This part joins a drone's leg tube to its folding hinge. Datum: the pivot; x outboard, z up, mm.

- Bracket: cheeks 23.8 apart inside, a 1.6 washer at each; pivot pin 6. The bracket's roof is at z 30; screw heads hang from it to z 28.3. A gimbal rail, 12 diameter, runs along y at (-26.5,20).
- Leg: 20 mm carbon tube, starting 11 from the pivot. It leans 15° outward from plumb when down and lies level when up. It must be replaceable with one key, and its twist adjustable.
- A 5 mm locking pin crosses both cheeks at (-5.2,19.3) with the leg down, at (-9.5,0) with it up. It must not enter the idle hole while the leg is down.
- Stop pins, 4 diameter, cross the cheeks at (6.0,16.1) for down and (-14.0,-10.0) for up.
- Hard landing: 37 N m of bending, 9.5 N m of twist.
- Outdoors; 600 a year.

A leg that must come out with one key is clamped, not glued. The tube sits 33 mm deep in a 20.05 mm bore with a 2 mm slit. One M3 screw draws an ear together, close to the tube. The ear is 19 mm long and 16 mm thick, so it closes the bore instead of bending. The grip is estimated at 14 to 16 N m against 9.5 N m of twist, and is to be tested.

Toward the hinge the barrel becomes a fork, 20.4 mm over its two lugs, which leaves 0.2 mm of play with the washers. The lugs run on past the pivot as a tail, 16 mm wide. Its flanks meet the stop pins, and it carries the locking pin's two holes at 20 and 9.5 mm. With the leg down, the tail juts across the edge of the idle hole and blocks the pin. Its end swings 26 mm from the pivot, below the roof and its screw heads, and passes the rail with 1.2 mm to spare.

It is milled from 6061 in three set-ups.

The part in FreeCAD (millimetres):

```python
"""Leg socket. The origin is the pivot; x runs down the leg and z along the hinge, which is the brief's y."""

import math
import FreeCAD as App
import Part
from FreeCAD import Vector

M25, M3, M4 = 2.5, 3, 4
CLEAR = {M25: 2.8, M3: 3.3, M4: 4.4}
LEAD_IN = 0.4
SOCKET_START = 8
SOCKET_FLOOR = 11
SOCKET_WALL = 1.5
EAR_FILLET = 2.5
# Grip: end, play, slit, ear_l, ear_t, reach, screw
# the mouth, the bore's play, the slit; the ear's length and thickness; its tip and its screw, beyond the barrel
# Fork: inner, outer, r, tail, pin, way, way_r
# between and over the lugs, their radius, their run behind the pivot, its hole; the way through the floor
LEG_D = 20
LEG_FORK = (13, 20.4, 8, 18, 6, 14, 5.6)
LEG_GRIP = (44, 0.05, 2, 19, 16, 4.5, 1)  # the leg is only clamped: a stiff ear with its screw close to the tube, and a slit that stays open
DETENT_HOLE = 5.1
DETENT_RADII = (20, 9.5)  # from the pivot, down and up; while the leg is down its tail juts 1.3 across the idle pin's way
X = Vector(1, 0, 0)


def barrel_r(tube):
    return tube / 2 + SOCKET_WALL


def pinch_screw(tube, grip):
    end, _, _, ear_l, _, _, screw = grip
    return end - ear_l / 2, barrel_r(tube) + screw


def hole(radius, x, y, tube):
    """A cutter along z, right through the socket."""
    return Part.makeCylinder(radius, 2 * tube, Vector(x, y, -tube))


def lug(fork, z):
    inner, outer, r, tail = fork[:4]
    a = Vector(-tail, -r, z)
    b = Vector(SOCKET_START, -r, z)
    c = Vector(SOCKET_START, r, z)
    d = Vector(-tail, r, z)
    wire = Part.Wire([
        Part.makePolygon([a, b, c, d]).Edges[0],
        Part.LineSegment(b, c).toShape(),
        Part.LineSegment(c, d).toShape(),
        Part.Arc(d, Vector(-tail - r, 0, z), a).toShape(),
    ])
    return Part.Face(wire).extrude(Vector(0, 0, (outer - inner) / 2))


def eared_barrel(tube, grip):
    """The clamped end of the barrel, with its ear towards +y."""
    end, _, _, ear_l, ear_t, reach, _ = grip
    r = barrel_r(tube)
    x = end - ear_l
    h = ear_t / 2
    root = math.sqrt(r**2 - h**2)
    tip = r + reach
    a = Vector(x, root, h)
    b = Vector(x, root, -h)
    c = Vector(x, tip, -h)
    d = Vector(x, tip, h)
    wire = Part.Wire([
        Part.Arc(a, Vector(x, -r, 0), b).toShape(),
        Part.LineSegment(b, c).toShape(),
        Part.LineSegment(c, d).toShape(),
        Part.LineSegment(d, a).toShape(),
    ])
    eared = Part.Face(wire).extrude(X * ear_l)

    def along(shape, y):
        return [e for e in shape.Edges
                if abs(e.CenterOfMass.x - (end - ear_l / 2)) < 0.01 and abs(e.CenterOfMass.y - y) < 0.01]

    eared = eared.makeFillet(1.5, along(eared, tip))
    return eared.makeFillet(EAR_FILLET, along(eared, root))


def slit_socket(tube, grip, fork):
    """Grips a tube along +x and turns about z."""
    end, play, slit, ear_l, _, reach, _ = grip
    inner, outer, fork_r, tail, pin, way, way_r = fork
    r = barrel_r(tube)

    start = -tail - 2 * fork_r
    barrel = Part.makeCylinder(r, end - ear_l - start, Vector(start, 0, 0), X)
    outline = Part.makeBox(end, 2 * tube, 2 * tube, Vector(SOCKET_START, -tube, -tube))
    outline = outline.multiFuse([lug(fork, inner / 2), lug(fork, -outer / 2)])
    socket = barrel.common(outline)
    socket = socket.fuse(eared_barrel(tube, grip)).removeSplitter()

    bore_r = (tube + play) / 2
    mouth_r = bore_r + LEAD_IN
    socket = socket.cut(Part.makeCylinder(bore_r, end - SOCKET_FLOOR, Vector(SOCKET_FLOOR, 0, 0), X))
    socket = socket.cut(Part.makeCone(mouth_r, 0, mouth_r, Vector(end, 0, 0), -X))

    floor = SOCKET_FLOOR - SOCKET_START
    passage = Part.makeBox(floor, way, inner, Vector(SOCKET_START, -way / 2, -inner / 2))
    passage = passage.makeFillet(
        way_r, [e for e in passage.Edges if abs(e.CenterOfMass.x - SOCKET_START - floor / 2) < 0.01])
    socket = socket.cut(passage)

    socket = socket.cut(Part.makeBox(end, r + reach, slit, Vector(SOCKET_START, 0, -slit / 2)))

    x, y = pinch_screw(tube, grip)
    socket = socket.cut(hole(M3 / 2, x, y, tube))
    socket = socket.cut(Part.makeCylinder(CLEAR[M3] / 2, r, Vector(x, y, 0)))
    return socket.cut(hole(pin / 2, 0, 0, tube))


socket = slit_socket(LEG_D, LEG_GRIP, LEG_FORK)
for r in DETENT_RADII:
    socket = socket.cut(hole(DETENT_HOLE / 2, -r, 0, LEG_D))

result = socket.removeSplitter()
Part.show(result)
```
